Two 10 mm tubes run fore and aft under a drone's body and carry its battery and camera. Your part ties their ends together and hangs them from the floor plate, one at the front and one at the rear.

The datum is midway between the tubes' ends, on their axes. The tubes lie 61 mm to each side. The floor's underside is 14.5 mm above. Two M3 screws come down through it, 52 mm to each side and 4.5 mm in from the tubes' ends, and reach to 8.5 mm below the axes. Round each stands a spacer, 6 mm across, which ends 8 mm above the axes.

The next fitting on the tubes begins 17 mm in, and you may butt against it. Between 40.5 mm either side of the middle, its crossbar starts 12 mm in.

In a hard landing one saddle takes about 50 N downward. The tubes must not slide or turn. Make it light. 120 a year.

One screw on each side can do two jobs here: hang the part and clamp the tube. So each end is an eye round its tube with a 0.8 mm slit on the inner side, and the hanging screw passes through that slit. Tightening it narrows the slit until the eye grips. The screw is only 9 mm from the tube's axis, so 25 N a side bends the part little.

It is laser-sintered in PA12, which suits 120 a year and is springy enough for the slit. The eyes have a radius of 9.5 mm, leaving 4.5 mm round the tube, and are 18 mm deep for a long grip. A bar 12 mm deep and 9.5 mm high joins them, short enough to clear the crossbar behind. Two slots, 23.5 x 2.5 mm, pass through it.

Brass M3 inserts sit in the underside, so the screw pulls them into the nylon. On top, pockets 1.5 mm deep hold the spacers in place during assembly.

The part in FreeCAD (millimetres):

```python
"""Saddle. The rails run along y at z = 0; the outer face is y = 0, 1 mm beyond the rails' ends, so the brief's datum lies at y = 1."""

import math

import FreeCAD as App
import Part
from FreeCAD import Vector

RAIL_D = 10
GLUE = 0.15  # here the play round a spacer in its seat, which stays dry
LEAD_IN = 0.5
M3_HOLE = 3.4
M3_INSERT = 4
INSERT_L = 4
RAIL_X = 61
EYE_R = 9.5
SADDLE_OUT, SADDLE_D, SADDLE_BAR_D, SADDLE_CAP_X, SADDLE_SLIT = 94, 18, 12, 41, 0.8
STRAP_SLOT, STRAP_SLOT_X, STRAP_SLOT_DOWN, STRAP_SLOT_EDGE = (23.5, 2.5), 25, 4.2, 0.4
HANGER_X, HANGER_Y = 52, 88.5
SADDLE_EDGE = 1
SPACER_SEAT = 1.5
SPACER_D = 6
Y = Vector(0, 1, 0)


def rims(part, radius):
    """The round edges of that radius."""
    return [e for e in part.Edges if isinstance(e.Curve, Part.Circle) and abs(e.Curve.Radius - radius) < 1e-4]


def prism(curves, depth):
    """The closed outline of these curves, extruded along y."""
    return Part.Face(Part.Wire([c.toShape() for c in curves])).extrude(Y * depth)


HANGER_SEAT = INSERT_L + 1  # depth of the seat of a hanger screw's insert

bar = Part.makeBox(2 * RAIL_X, SADDLE_BAR_D, EYE_R, Vector(-RAIL_X, 0, -EYE_R))

shoulder_x = SADDLE_CAP_X + EYE_R
shoulder_top = Vector(shoulder_x, 0, EYE_R)
shoulder_mid = Vector(shoulder_x - EYE_R * math.sqrt(0.5), 0, EYE_R * math.sqrt(0.5))
shoulder_end = Vector(SADDLE_CAP_X, 0, 0)
cap_bottom = Vector(SADDLE_CAP_X, 0, -EYE_R)
eye_bottom = Vector(RAIL_X, 0, -EYE_R)
eye_top = Vector(RAIL_X, 0, EYE_R)
eye = prism([
    Part.Arc(shoulder_top, shoulder_mid, shoulder_end),
    Part.LineSegment(shoulder_end, cap_bottom),
    Part.LineSegment(cap_bottom, eye_bottom),
    Part.Arc(eye_bottom, Vector(RAIL_X + EYE_R, 0, 0), eye_top),
    Part.LineSegment(eye_top, shoulder_top),
], SADDLE_D)

saddle = bar.multiFuse([eye, eye.mirror(Vector(0, 0, 0), Vector(1, 0, 0))]).removeSplitter()
saddle = saddle.makeChamfer(SADDLE_EDGE, [e for e in saddle.Edges if abs(e.CenterOfMass.y) < 1e-4])

slot_r = STRAP_SLOT[1] / 2
slot_a = STRAP_SLOT[0] / 2 - slot_r
for side in (-1, 1):
    saddle = saddle.cut(Part.makeCylinder(RAIL_D / 2, SADDLE_D, Vector(side * RAIL_X, 0, 0), Y))
    c = Vector(side * STRAP_SLOT_X, 0, -STRAP_SLOT_DOWN)
    p1 = c + Vector(-slot_a, 0, -slot_r)
    p2 = c + Vector(slot_a, 0, -slot_r)
    p3 = c + Vector(slot_a, 0, slot_r)
    p4 = c + Vector(-slot_a, 0, slot_r)
    saddle = saddle.cut(prism([
        Part.LineSegment(p1, p2),
        Part.Arc(p2, c + Vector(slot_a + slot_r, 0, 0), p3),
        Part.LineSegment(p3, p4),
        Part.Arc(p4, c - Vector(slot_a + slot_r, 0, 0), p1),
    ], SADDLE_D))

saddle = saddle.makeChamfer(LEAD_IN, rims(saddle, RAIL_D / 2))
saddle = saddle.makeChamfer(STRAP_SLOT_EDGE, [
    e for e in saddle.Edges
    if abs(e.CenterOfMass.y) < 1e-4
    and abs(e.CenterOfMass.x) < SADDLE_CAP_X
    and abs(e.CenterOfMass.z + STRAP_SLOT_DOWN) < STRAP_SLOT[1]
])

# pinch clamps: the hanger screws narrow these slits until the eyes grip the rails
saddle = saddle.cut(Part.makeBox(2 * RAIL_X, 3 * SADDLE_D, SADDLE_SLIT, Vector(-RAIL_X, -1.5 * SADDLE_D, 0)))

for x in (-HANGER_X, HANGER_X):
    bottom = Vector(x, SADDLE_OUT - HANGER_Y, -EYE_R)
    saddle = saddle.cut(Part.makeCylinder(M3_HOLE / 2, 2 * EYE_R, bottom))
    saddle = saddle.cut(Part.makeCylinder(M3_INSERT / 2, HANGER_SEAT, bottom))
    # seats of the red spacers
    seat = Vector(x, SADDLE_OUT - HANGER_Y, EYE_R - SPACER_SEAT)
    saddle = saddle.cut(Part.makeCylinder(SPACER_D / 2 + GLUE, SPACER_SEAT, seat))

result = saddle.removeSplitter()
Part.show(result)
```
